A crimper's guard has an open mouth at the front, and under its lip an arm sinks at every crimp. Design a fixed piece that keeps a 12 mm test finger out in every position.

The datum is the arm's pin at rest, in the machine's mid-plane. The lip's edge is 5.7 mm ahead and 18.6 mm up. The arm's top edge falls from 8.9 mm up, at 23 mm ahead, to 7 mm up at the pin, which sinks 12.4 mm. Levers run on both sides, 6.1 mm apart. A link's eye reaches 3.4 mm up, between 6 and 26 mm behind. From 57 mm behind, a lug reaches 9 mm up.

Two spacers for M3 screws come from one side: 40 mm behind and 6.5 mm up, and 65 mm behind and 14 mm up. Oil dropped from above must reach joints 5, 17.7 and 33.5 mm behind. No working load; 1,000 a year.

Without this piece the gap under the lip would open to about 19 mm as the arm sinks. A plate standing still above the arm keeps it at about 8.6 mm, too small for the test finger.

It is laser cut from 4.76 mm C45, then drilled, tapped and blackened. Standing on edge, it passes between the levers with 0.67 mm on each side, and it is thick enough to tap M3 for the two screws.

The long front tongue follows the arm's top edge 0.3 to 0.7 mm above it. The arm only moves away from there, so they never touch. Further back the underside steps down but stays 1.6 mm above the link's eye. The plate is deepest round the first screw, where the tongue is held. The tail then rises to clear the lug by 1 mm.

Three 2 mm holes run down through the plate above the joints, so they can be oiled with the cover in place. At the rearmost hole the underside is lowest, and the oil drips off there.

CAD program (OpenSCAD, mm):

```openscad
// Arm cover, in side view: x runs to the rear and y up.
// The brief's datum, the arm's pin at rest, is at DRIVE_PIN, and the machine's mid-plane is z = ARM_COVER_T / 2.

$fn = 96;

SPACER_M = 3;
IRIS = [-80.5, 66];
HEAD_BOLT = [-43, 31];
DRIVE_PIN = [-41, 79.5];
SPACERS = [[-1, 86], [24, 93.5]];
OIL_HOLE_X = -7.5;
ARM_COVER_T = 4.76;
ARM_COVER_TOP = [[-20, 89, 10], [-64, 89.9, 0.5]];
ARM_COVER_OUTLINE = concat(ARM_COVER_TOP, [
    [-64, 88.7, 0.5], [-37.5, 87, 6], [-32, 84.5, 6], [-16, 84.5, 6], [OIL_HOLE_X, 81, 3], [2, 81.5, 6],
    [14, 89.5, 2], [28.5, 89.5, 3], [28.5, 97.5, 3], [18, 97.5, 10]
]);
HEAD_R = 24;
HEAD_TOP = IRIS.y + HEAD_R;
OILER_D = 2;
ARM_R = 7;
LEVER_KNEE = 15.5;  // from the drive pin
THRUST_L = 45;
KNEE_R = 8;
KNEE_CROWN = 2;
OIL_WAY_ANGLE = 45;
eps = 0.01;

function polar(length, angle) = length * [cos(angle), sin(angle)];

function heading(way) = atan2(way.y, way.x);

// The place so far from a and from b, left of the way from a to b.
function apex(a, from_a, b, from_b) =
    let (base = norm(b - a))
    a + polar(from_a, heading(b - a) + acos((from_a^2 + base^2 - from_b^2) / (2 * from_a * base)));

KNEE = apex(DRIVE_PIN, LEVER_KNEE, HEAD_BOLT, THRUST_L);
COVER_OILERS = [
    (DRIVE_PIN + polar(ARM_R, OIL_WAY_ANGLE)).x,
    (KNEE + polar(KNEE_R + KNEE_CROWN, heading(KNEE - HEAD_BOLT))).x,
    OIL_HOLE_X
];

function xy(corner) = [corner.x, corner.y];

function unit(v) = v / norm(v);

// The arc of radius r that rounds corner p between its neighbours a and b.
function rounded(a, p, b, r) =
    let (
        u = unit(a - p),
        v = unit(b - p),
        half = acos(u * v) / 2,
        centre = p + unit(u + v) * r / sin(half),
        start = heading(p + u * r / tan(half) - centre),
        sweep = sign(cross(v, u)) * (180 - 2 * half),
        steps = max(2, ceil(abs(sweep) / 360 * $fn))
    )
    [for (i = [0:steps]) centre + polar(r, start + sweep * i / steps)];

// A polygon through corners [x, y, radius], anticlockwise.
module outline(corners) {
    n = len(corners);
    polygon([
        for (i = [0:n - 1])
            each rounded(xy(corners[(i + n - 1) % n]), xy(corners[i]), xy(corners[(i + 1) % n]), corners[i].z)
    ]);
}

difference() {
    linear_extrude(height = ARM_COVER_T) outline(ARM_COVER_OUTLINE);
    for (p = SPACERS)
        translate([p.x, p.y, -eps]) cylinder(d = SPACER_M, h = ARM_COVER_T + 2 * eps);
    for (x = COVER_OILERS)
        translate([x, HEAD_TOP, ARM_COVER_T / 2]) rotate([90, 0, 0])
            cylinder(d = OILER_D, h = 2 * HEAD_R, center = true);
}
```
